A removable outer panel covers the top of a bay in the side of a clean-room machine. It carries only its own weight.

Requirements:
- The bay is 720 wide between two welded posts, whose spacing can be up to 2 mm out. It is 591 high, from the next panel's upper edge to the underside of a bar.
- The outer face lies flush with the posts and must look like a mirror.
- Each post has M5 threads in the side that faces the bay, 11 behind the outer face, at 101 and 491 above the next panel's edge.
- No screw may show outside.
- It is wiped down often.
- Yearly need: 20.

The difficulty is a flush panel between posts that are never exactly 720 apart. I fold a pan from 1.5 mm 304 sheet, 716 x 587, with flanges 20 deep, and polish it. The flanges stiffen the face and give the hidden screws something to hold. The corners are relieved so that the four folds do not collide.

One side flange lies against its post and has 5.5 holes for M5 screws. The other stands 4 mm off its post. Its 6.3 holes run on screws with a 6 mm shoulder, so the flange slides as the spacing varies. Left open, the slit, 2 to 6 wide as the posts fall, would show the two shoulders 8 behind the face. So once the panel is screwed on, a closed-cell silicone cord is pressed in from outside, over the shoulders and along the whole flange. It is 1 mm thicker than the slit as measured, 3 to 7 in all, so it holds by its own squeeze and stays below the face.

On each flange one hole is round and sets the height. The other, 390 away, is a slot with 2 mm of room either way, so errors in hole pitch do not jam the panel.

The model, in CadQuery:

```python
"""Upper chamber panel.

It lies face up: z points out of the machine, y up its side. The origin is on the outer face, midway between the posts
and 295.5 above the next panel's upper edge. The heights in PANELS are from the ground that the machine stands on.
"""

import cadquery as cq


def span(size, middle=0):
    return (middle - size / 2, middle + size / 2)


def size_of(limits):
    return limits[1] - limits[0]


def middle(limits):
    return sum(limits) / 2


SPLIT_Y = 2120  # the front and rear modules part here
HEAD_Z = 2140
SKIN = 1.5
PAN = 20
POST = 50
SERVICE_Y = 2915
PANEL_SCREW_IN = 11  # behind the skin's face
PANEL_PLAY, SHOULDER_SCREW = 4, (6, 10, 9.5)  # a panel is that much narrower than its opening; shoulder, its length and that of the thread
FAR_SLOT_SHIFT = 2  # of two screws that stand far apart, the second has a slot with that much room either way
CHAMBER_BAY = (SPLIT_Y + POST, SERVICE_Y - POST / 2)
CHAMBER_SEAMS_Z = (835, 1550)
PANELS = {  # opening, heights of the screws
    "Upper chamber panel": (CHAMBER_BAY, (CHAMBER_SEAMS_Z[1] + 1, HEAD_Z - 2), (1650, 2040)),
}
CLEAR = {3: 3.4, 4: 4.5, 5: 5.5, 6: 6.6, 8: 9, 10: 11, 12: 13.5}


def folded(size, depth, t, plane, axis, limits):
    """Sheet bent into a channel that opens downwards and runs along the axis; the inside radius is one thickness."""
    section = cq.Workplane(plane)
    length = size_of(limits)
    outside = (
        section.center(0, -depth / 2)
        .rect(size, depth)
        .extrude(length / 2, both=True)
        .edges(f">Z and |{axis}")
        .fillet(2 * t)
    )
    inside = (
        cq.Workplane(plane)
        .center(0, -(depth + t) / 2)
        .rect(size - 2 * t, depth - t)
        .extrude(length / 2, both=True)
        .edges(f">Z and |{axis}")
        .fillet(t)
    )
    return outside.cut(inside)


def pan(width, height, depth=PAN, sheet=SKIN):
    """A skin panel: face on z = 0, four flanges folded back, corners relieved."""
    sides = folded(width, depth, sheet, "XZ", "Y", span(height - 4 * sheet))
    ends = folded(height, depth, sheet, "YZ", "X", span(width - 4 * sheet))
    return sides.union(ends)


def hole_and_slot(d, ys, depth):
    """The first hole is round and locates the piece; the far one is a slot that points at it."""
    first, *far = ys
    plane = cq.Workplane("YZ", origin=(0, 0, -PANEL_SCREW_IN))
    hole = plane.center(first, 0).circle(d / 2).extrude(depth)
    slots = (
        cq.Workplane("YZ", origin=(0, 0, -PANEL_SCREW_IN))
        .pushPoints([(y, 0) for y in far])
        .slot2D(2 * FAR_SLOT_SHIFT + d, d)
        .extrude(depth)
    )
    return hole.union(slots)


def fixed_panel(along, up, screws, sheet=SKIN):
    """Screwed from inside to the post at -x; the other flange slides on shoulder screws, and so takes up the scatter of the welded posts. A silicone cord, pressed in afterwards, fills the slit there and hides the shoulders."""
    panel = pan(size_of(along) - PANEL_PLAY, size_of(up), sheet=sheet).translate((-PANEL_PLAY / 2, 0, 0))
    ys = [z - middle(up) for z in screws]
    for d, way in ((CLEAR[5], -1), (SHOULDER_SCREW[0] + 0.3, 1)):
        panel = panel.cut(hole_and_slot(d, ys, way * size_of(along) / 2))
    return panel


result = fixed_panel(*PANELS["Upper chamber panel"])
```
